A springy bow with three rollers keeps the tubes of a pool cleaner off the wall. In its plane, z runs up the tubes and x outward.

Both ends press into clips, toward −x. Each clip is three ribs 2.8 mm thick at 9 mm pitch, with a slot whose floor is at x = 40.6. The slot is 13 mm wide for the first 3.4 mm from the floor, then 11.2 mm between its lips. The clips are centred at z = 52 and z = 483.5. Beside the bow's ends the ribs reach 11 to 14.5 mm from the bow's middle plane.

The rollers are 25 mm in diameter and 21.6 mm long, with a 7.8 mm bore, and are closed round the bow in halves. Centres (x, z) and axis angles from x: (102, 93.5) at 28°; (147.5, 138.5) at 64°; (162.5, 202) at 90°. They must turn freely and stay in place.

People lift the cleaner by this bow, with 20 N outward near z = 290. It should come off by hand. 30,000 a year, for sun and chlorinated water.

It must bend at a wall, spring back and snap in many times, so HDPE suits it, in a grade stabilised against sunlight and chlorine. The bow is a band of 14 × 4.5 mm that lies in one plane; two mould halves part along its middle.

At each roller the band turns into a round neck, 7 mm in diameter and 22.4 mm long. The roller has 0.4 mm of play at each end and as much round the neck, and the wider band on both sides keeps it there.

Each end is 11 × 6 mm. Two slits split it into a stiff middle and two spring legs, 1.7 mm thick, each with a barb of 0.9 mm. Pressed in, the barbs pass the middle rib's lips and spring out in the wider pocket. Pinching the legs frees them. Bare legs would take long-nosed pliers: the gaps between the ribs are 6.2 mm wide, and the legs lie 5 mm or more inside the ribs' edges. So each leg has two tabs, one close to each side of the middle rib, for finger and thumb to press. They are 1.6 mm thick at the leg and reach 17 mm from the bow's middle plane, 2.5 mm or more past the ribs; a barb is free after 0.8 mm. A plain leg, held at both ends and with a modulus of about 500 MPa at this strain, takes 192 × 500 × 2.5 × 0.8 / 21.2³ = 20 N for that. With its barb and tabs I expect about 30 N, which finger and thumb can give, so the bow comes off by hand. The tabs stiffen the legs a little, so the snap is to be tested with them. A wider head beyond the ribs takes the pull along the clip. One slide at each end forms the slits.

Under the 20 N lift I expect about half the short-term yield stress, still to be tested. HDPE creeps, so it is no hook for storage.

The part in CadQuery (millimetres):

```python
"""Bumper strap."""

import math
import cadquery as cq

DRAFT = 1
BORE_DRAFT = 0.6
PLAY = 0.2
CLIP_BARB = 0.8
SIDE_PLAY = 0.4
TUBE_PITCH = 43
TUBE_X = TUBE_PITCH / 2
CLIP_RIB, CLIP_PITCH = 2.8, 9
CLIP_FLOOR, CLIP_POCKET = 19.1, 3.4                 # the slot's floor, out from the tube's centre; from there to the lips
STRAP_CLIP_Z = (52, 15.5)
CLIP_LENGTH = 2 * CLIP_PITCH + CLIP_RIB + 2 * PLAY
END_WIDTH, END_THICK, END_LEG, END_SLIT, END_BARB, END_HEAD = 11, 6, 1.7, 1.6, 5, 4
TAB_WIDTH, TAB_THICK, TAB_REACH = 4.8, 1.7, 17      # the legs' tabs, measured at the bow's middle plane, and their reach from it
HEAD_Z = 468
BAND_THICK = 4.5
STRAP_WIDTH = 14
STRAP_X = TUBE_X + CLIP_FLOOR + END_THICK / 2
ROLLERS = [((102, 93.5), 28), ((147.5, 138.5), 64), ((162.5, 202), 90)]     # centre, and the axis's angle from x
STRAP_BENDS = [[(51, 73.5), (64, 79.5)], [(128, 110.5)], [], [(155, 250), (141, 290), (115.5, 342), (82, 396), (52, 441), (44.8, 460)]]
ROLLER_LENGTH = 21.6
ROLLER_AXLE_D = 7


def slope(degrees):
    return math.tan(math.radians(degrees))


def polar(radius, degrees):
    return radius * math.cos(math.radians(degrees)), radius * math.sin(math.radians(degrees))


def band_section(width, thick, corner):
    """Crowned faces give the draft; the edges are round."""
    half, edge = width / 2, thick / 2 - width / 30
    outline = (
        cq.Workplane("XY")
        .moveTo(-half, -edge)
        .threePointArc((0, -thick / 2), (half, -edge))
        .lineTo(half, edge)
        .threePointArc((0, thick / 2), (-half, edge))
        .close()
        .val()
    )
    return outline.fillet2D(corner, outline.Vertices())


def band(width, points, ways=None, thick=BAND_THICK, corner=1):
    """A band along a line of (x, z) points, with these directions at its ends. The free ends have draft."""
    spots = [cq.Vector(x, 0, z) for x, z in points]
    if ways:
        line = cq.Edge.makeSpline(spots, tangents=[cq.Vector(x, 0, z) for x, z in ways])
        steps = max(12, round(line.Length() / 8))
    else:
        line = cq.Edge.makeLine(*spots)
        steps = 1
    section = band_section(width, thick, corner)
    places = [cq.Plane(line.positionAt(k / steps), (0, 1, 0), line.tangentAt(k / steps)) for k in range(steps + 1)]
    solid = cq.Workplane(obj=cq.Solid.makeLoft([section.moved(cq.Location(place)) for place in places]))
    for end in (0, 1):
        outward = line.tangentAt(end) * (1 if end else -1)
        waste = (
            cq.Workplane(cq.Plane(line.positionAt(end), outward, outward.cross(cq.Vector(0, 1, 0))))
            .workplane(offset=-thick)
            .polyline([(-0.02, 0), (-width * slope(2 * DRAFT), -width), (1, -width), (1, width), (-width * slope(2 * DRAFT), width)])
            .close()
            .extrude(2 * thick)
        )
        solid = solid.cut(waste)
    return solid


def along(centre, angle, length):
    """The two ends of a straight of this length."""
    (x, z), (dx, dz) = centre, polar(length / 2, angle)
    return [(x - dx, z - dz), (x + dx, z + dz)]


def end_slits(depth):
    """The two slits that free the spring legs of a band's end. They are widest at x = depth, where their blades come from."""
    return (
        cq.Workplane("YZ", origin=(depth, 0, 0))
        .rarray(END_WIDTH - 2 * END_LEG - END_SLIT, 1, 2, 1)
        .slot2D(CLIP_LENGTH, END_SLIT + 0.1, 90)
        .extrude(-2 * depth, taper=BORE_DRAFT)
    )


def band_end(width):
    """The end of a band, about the middle of its clip: z runs toward its head, and the clip's floor lies at -x.
    Pressed in, the legs give and their barbs snap behind the middle rib's lips; pinched by their tabs, they let go."""
    half, edge, catch = CLIP_LENGTH / 2, END_WIDTH / 2, CLIP_POCKET - END_THICK / 2 - 0.1
    side = [(0.6 - END_THICK / 2, edge - 0.1), (catch - 0.3, edge + CLIP_BARB + 0.1), (catch, edge + CLIP_BARB + 0.1)]
    barbs = (
        cq.Workplane("XY", origin=(0, 0, -END_BARB / 2))
        .polyline([(x, -y) for x, y in side] + side[::-1])
        .close()
        .extrude(END_BARB)
    )
    # they reach out past the ribs, and stand clear of the middle one by twice the head's play, so that the head still takes the pull
    tabs = (
        cq.Workplane("XZ")
        .rarray(1, CLIP_RIB + 4 * PLAY + TAB_THICK, 1, 2)
        .rect(TAB_WIDTH, TAB_THICK)
        .extrude(TAB_REACH, both=True, taper=BORE_DRAFT)
    )
    return (
        band(END_WIDTH, [(0, -half - 1), (0, half + 1)], thick=END_THICK, corner=PLAY)
        .union(barbs)
        .union(tabs)
        .cut(end_slits(-END_THICK / 2))
        # the head takes the pull
        .union(band(width, [(0, half), (0, half + END_HEAD)], thick=END_THICK + PLAY))
    )


# where the strap's two ends lie, in the lower clip and in the upper one
low, high = (STRAP_X, STRAP_CLIP_Z[0]), (STRAP_X, HEAD_Z + STRAP_CLIP_Z[1])
end = band_end(STRAP_WIDTH).val()
lower_end, upper_end = [
    end.moved(cq.Location(cq.Plane((x, 0, z), (1, 0, 0), (0, 0, way)))) for (x, z), way in ((low, -1), (high, 1))
]
strap = cq.Workplane(obj=lower_end).union(cq.Workplane(obj=upper_end))

# centre, angle and length of each straight
axles = [(centre, angle, ROLLER_LENGTH + 2 * SIDE_PLAY) for centre, angle in ROLLERS]
straights = [(low, 90, CLIP_LENGTH), *axles, (high, 90, CLIP_LENGTH)]
for before, bends, after in zip(straights, STRAP_BENDS, straights[1:]):
    points = [along(*before)[1], *bends, along(*after)[0]]
    strap = strap.union(band(STRAP_WIDTH, points, [polar(1, before[1]), polar(1, after[1])]))

for (x, z), angle in ROLLERS:
    dx, dz = polar(1, angle)
    length = ROLLER_LENGTH + 2 * SIDE_PLAY + 1
    axle = (
        cq.Workplane(cq.Plane((x, 0, z), (0, 1, 0), (dx, 0, dz)))
        .workplane(offset=-length / 2)
        .circle(ROLLER_AXLE_D / 2)
        .extrude(length)
    )
    strap = strap.union(axle)

result = strap
```
